Please design the hub on which a welding robot's wire spool sits and turns. All distances start at its inner end, which rubs on a steel shoulder of Ø52.

It runs on a fixed steel journal, Ø15.9 and 82 long. A Ø20 washer, pressed by a spring, must bear on the hub at 84 to brake it; spring and M10 lock nut then reach to 109 and must stay accessible to a socket. Spools are to EN ISO 544 S 300: bore 50.5 to 53, up to 103 wide, 20 kg full. A hand nut, Ø68 and 12 thick with an M48 × 2 thread, holds the spool on. A clear cover closes the space at 122.

The hub turns slowly, in jerks, without oil, in a dusty shop. 300 a year.

Running dry on steel at low speed is a job for acetal, which makes the hub its own bearing and brake lining. The load of 200 N on 15.9 × 82 mm is 0.15 N/mm². At this number I turn it from bar; a mould for such thick walls would give sink marks and a poor bore.

A Ø64 flange, 4 thick, stops the spool. The seat is Ø50, which passes the smallest bore and leaves a worn or large one only 1.5 mm off centre, harmless at this speed. It runs to 95. The M48 × 2 thread lies between 98 and 119. The widest spool ends at 107, so the 12 mm nut still engages nearly its full length.

The bore is reamed to 16 as far as 84, where a step takes the brake washer. From there it opens to Ø30, which leaves room for spring, nut and socket. The hub ends 3 mm short of the cover.

CAD program (FreeCAD, mm):

```python
"""Spool hub. Its inner end lies at z = 10, so each z here is 10 more than the distance from that end."""

import FreeCAD as App
import Part
from FreeCAD import Vector

HUB_THREAD_FROM = 108
HUB_END = 129
SPOOL_SEAT = 50  # for a spool to EN ISO 544 S 300: bore 50.5 to 53, up to 103 wide
SPOOL_HUB = [(16, 10, 0.5), (64, 10, 1), (64, 14, 1), (SPOOL_SEAT, 14), (SPOOL_SEAT, HUB_THREAD_FROM - 3), (48, HUB_THREAD_FROM - 3), (48, HUB_END, 1.5), (30, HUB_END, 1), (30, 94), (16, 94)]


def broken(points):
    """An outline of (d, z) or (d, z, chamfer) as plain (radius, z) corners."""
    corners, out = [Vector(p[0] / 2, p[1], 0) for p in points], []
    for k, (p, here) in enumerate(zip(points, corners)):
        ends = [corners[k - 1], corners[(k + 1) % len(corners)]]
        out += [here + (end - here).normalize() * p[2] for end in ends] if len(p) > 2 else [here]
    return [(v.x, v.y) for v in out]


def half_section(points):
    """The face that, turned about z, gives the round piece with this outline."""
    corners = [Vector(r, 0, z) for r, z in broken(points)]
    return Part.Face(Part.makePolygon(corners + corners[:1]))


def turned(points):
    """A piece from the lathe."""
    return half_section(points).revolve(Vector(0, 0, 0), Vector(0, 0, 1), 360)


result = turned(SPOOL_HUB)
Part.show(result)
```
